Two filled hoses run down the front of a square steel tube on a moving hanger, and a twin clamp holds them there. This piece gives the clamp its hold on the tube.

- The tube is 40 mm wide with a 4 mm wall, and its corners are rounded to 8 mm.
- The clamp is 37 mm thick, and has one M8 × 45 bolt through its middle, square to the tube's face.
- The hoses are 22 mm across and lie in the clamp's middle plane. They come down through a guide whose near edge is 10 mm in front of the tube, and must not rub on it.
- The hoses hang with about 50 N and jerk as the hanger stops.
- 24 a year.

A 4 mm wall would give an M8 bolt only three turns of thread, too few for a load that jerks. So a small block is welded to the tube and tapped through.

The bolt sets the thickness. It reaches 45 − 37 = 8 mm past the clamp, so a 10 mm block takes all of it, with six turns engaged, and the tip stays 2 mm clear of the tube. The block also moves the hoses out: their near side runs 10 + 18.5 − 11 = 17.5 mm from the tube, 7.5 mm clear of the guide's edge.

Between its rounded corners the tube is flat for 24 mm. At 20 mm wide the block lies fully on that flat, with room for a weld. It is 30 mm long, along the tube. Sawn S235 flat bar is enough.

The part in OpenSCAD (millimetres):

```openscad
// Clamp pad, drawn lying on its welded face: the origin is the middle of that face, x runs up the tube and z out toward the clamp.

$fn = 96;

clamp_pad = [30, 20, 10];   // length, width, thick
tapped_d = 8;
eps = 0.01;

difference() {
    translate([-clamp_pad.x / 2, -clamp_pad.y / 2, 0])
        cube(clamp_pad);
    translate([0, 0, -eps])
        cylinder(d = tapped_d, h = clamp_pad.z + 2 * eps);
}
```
